- Needed: 3,000 a year, one for each side of a robot; the same piece should fit both.
- Job: the outer wall of an open gearbox, carrying the outer ends of two 3 mm steel shafts.
- Datum: midway between two hexagonal M3 spacers, 5.5 mm across flats, at 28 mm to the front and 28 mm to the rear.
- Gear shaft: 2.2 mm to the front, 3.5 mm up. Wheel axle: 10.8 mm to the rear, 4 mm down. Their distance of 15 mm sets a gear mesh.
- A gear turns on the inner side and a wheel boss on the outer side, with 2.3 mm between their faces. The plate also limits the axle's end play.
- Axle load: 90 N when somebody leans on the wheel, or 50 N inward along the axle. Wheel speed: up to 340 rpm.
- Greased, indoors, some dust.

The 2.3 mm between gear and wheel boss sets the thickness: a 2 mm plate leaves 0.3 mm of end play. Aluminium flat bar, 6063-T6, 15 × 2 mm, comes in that size and only has to be sawn to 62.4 mm.

The shafts run directly in 3.1 mm bores. At 90 N the pressure is 90 / (3 × 2) = 15 MPa, acceptable for a greased bore that turns slowly. One jig drills all four holes and reams the two bearings, so the 15 mm between the shafts doesn't depend on marking out.

A push along the axle bends the plate the weak way: 50 × 38.8 × 17.2 / 56 = 596 N mm over 7.9 mm³ gives 75 MPa, under half the alloy's yield of 170 MPa. The 3.2 mm screw holes sit 3.2 mm from the ends, enough to cover the spacers. All holes go straight through, so one plate serves both sides.

CAD program (build123d, mm):

```python
"""Cover plate, lying flat: from midway between the spacers, x runs to the rear and y up."""

import math
from build123d import *

M3_CLEAR = 3.2


def polar(start, length, angle):
    return start[0] + length * math.cos(math.radians(angle)), start[1] + length * math.sin(math.radians(angle))


SPACERS_Y, SPACER_Z = (75.2, 131.2), 26
COVER_W, COVER_T, COVER_END = 15, 2, 3.2
COVER_L = SPACERS_Y[1] - SPACERS_Y[0] + 2 * COVER_END
COVER_Y = sum(SPACERS_Y) / 2
WHEEL_D = 44
MODULE = 0.5
SMALL_TEETH = 10
LARGE_TEETH = 50
CENTRES = MODULE * (SMALL_TEETH + LARGE_TEETH) / 2
TO_RED = 150
AXLE_AT = (114, WHEEL_D / 2)
RED_AT = polar(AXLE_AT, CENTRES, TO_RED)
BEARING_D = 3.1
COVER_SCREWS = [(y - COVER_Y, 0) for y in SPACERS_Y]
COVER_BEARINGS = [(y - COVER_Y, z - SPACER_Z) for y, z in (RED_AT, AXLE_AT)]

with BuildPart() as cover:
    Box(COVER_L, COVER_W, COVER_T)
    with Locations(*COVER_SCREWS):
        Hole(M3_CLEAR / 2)
    with Locations(*COVER_BEARINGS):
        Hole(BEARING_D / 2)

result = cover.part
```
